At each end of a robot's floor track, a rubber-like buffer stops the carriage. It is screwed to an upright steel plate, 75 wide, 67 high and 15 thick, which is welded on top of a square steel tube. Design the brace behind this plate; two are used per plate.

- The buffer pushes the plate with 5 kN, 35 mm above the tube.
- Behind the plate the tube's top is flat for 37 mm, then rounds off.
- The carriage passes 70 mm above the tube.
- The M10 thread in the plate's middle must stay accessible from behind.
- Workshop air, dust and weld spatter.
- 800 pieces a year.

Each brace takes half the push, 2.5 kN at 35 mm, or 87.5 N m at the tube. I cut it from 8 mm S235, which welds to plate and tube without preparation. Its foot is 35 mm long and so stays on the tube's flat. Taken alone, that foot section has 8 × 35²/6 = 1,630 mm³, and the stress is 54 N/mm².

The height is 62 mm, which leaves 5 mm of plate above it for the end of the weld. The sloping edge follows the falling moment. It ends in 6 mm blunt edges at top and foot, because a sharp point would burn away under the arc. The inner corner is square, so the plate's own rear weld has to stop short of the brace. The laser cuts the whole outline, and tumbling takes off the burr.

The part in build123d (millimetres):

```python
"""Buffer rib: the brace, drawn lying on its side. x runs back from the plate, y up from the tube's top, z through the thickness."""

from build123d import *

UP = (0, 0, 1)
HANGING = (Align.CENTER, Align.CENTER, Align.MAX)
LEAD_IN = 0.6


def drill(*patterns):
    """Cuts hole patterns into the part being built."""
    for holes in patterns:
        with Locations(*holes.mouths()):
            Cylinder(holes.d / 2, holes.depth, align=HANGING, mode=Mode.SUBTRACT)
            if holes.kind == "tap" and not holes.through:
                Cylinder((holes.d - holes.pitch) / 2, holes.drilled, align=HANGING, mode=Mode.SUBTRACT)
            if holes.kind == "sink":
                Cone(holes.d / 2, holes.head[0] / 2, (holes.head[0] - holes.d) / 2, align=HANGING, mode=Mode.SUBTRACT)
            elif holes.kind == "seat":
                Cone(holes.d / 2, holes.d / 2 + LEAD_IN, LEAD_IN, align=HANGING, mode=Mode.SUBTRACT)
            elif holes.head[0]:
                Cylinder(holes.head[0] / 2, holes.head[1], align=HANGING, mode=Mode.SUBTRACT)


def outline(points):
    """A polygon of corners (a, b) or (a, b, radius)."""
    with BuildSketch() as shape:
        with BuildLine():
            Polyline(*[p[:2] for p in points], close=True)
        make_face()
        for p in points:
            if p[2:] and p[2]:
                fillet(shape.vertices().sort_by_distance((*p[:2], 0))[0], p[2])
    return shape.sketch


def plate(shape, thickness, *patterns):
    with BuildPart() as flat:
        extrude(shape, thickness, dir=UP)
        drill(*patterns)
    return flat.part


STOP_RIB = [(0, 0), (35, 0), (35, 6), (6, 62), (0, 62)]
STOP_RIB_T = 8

result = plate(outline(STOP_RIB), STOP_RIB_T)
```
